A toy drone holds its height by a pressure sensor on its circuit board, and gusts from the rotors must not reach the sensor's vent while slow pressure changes still do. This part covers the vent: it rests on a sticky frame, 6.5x6 mm outside with a 3.5x3 mm window, whose top is 0.5 mm above the vent. From the frame's centre there's a switch 3.5 mm forward and an aerial wire 4 mm to the right, with about 11 mm free above; it's placed by hand, 100,000 times a year, indoors and dry.

Air has to seep through while gusts are damped, so I choose open-cell polyurethane foam. It has no adhesive of its own, because a film of glue across the window would seal the vent; the sticky frame below holds it by its edge.

The outline follows the frame at 6.5 x 6 mm, which gives a 1.5 mm border to stick to and stays clear of the switch and the aerial. It's 2 mm thick, so it bridges the 3.5 mm window without sagging onto the vent 0.5 mm below.

A plain pad with 0.5 mm corner radii is die cut from sheet. It has no top or bottom, so it can't be fitted upside down.

The part in CadQuery (millimetres):

```python
"""Barometer foam."""

import cadquery as cq

BARO_WINDOW = (3.5, 3)
BARO_WEB = 1.5
FOAM_SIZE, FOAM_T, FOAM_CORNER = tuple(size + 2 * BARO_WEB for size in BARO_WINDOW), 2, 0.5

foam = (
    cq.Workplane("XY")
    .rect(*FOAM_SIZE)
    .extrude(FOAM_T)
    .edges("|Z")
    .fillet(FOAM_CORNER)
)

result = foam
```
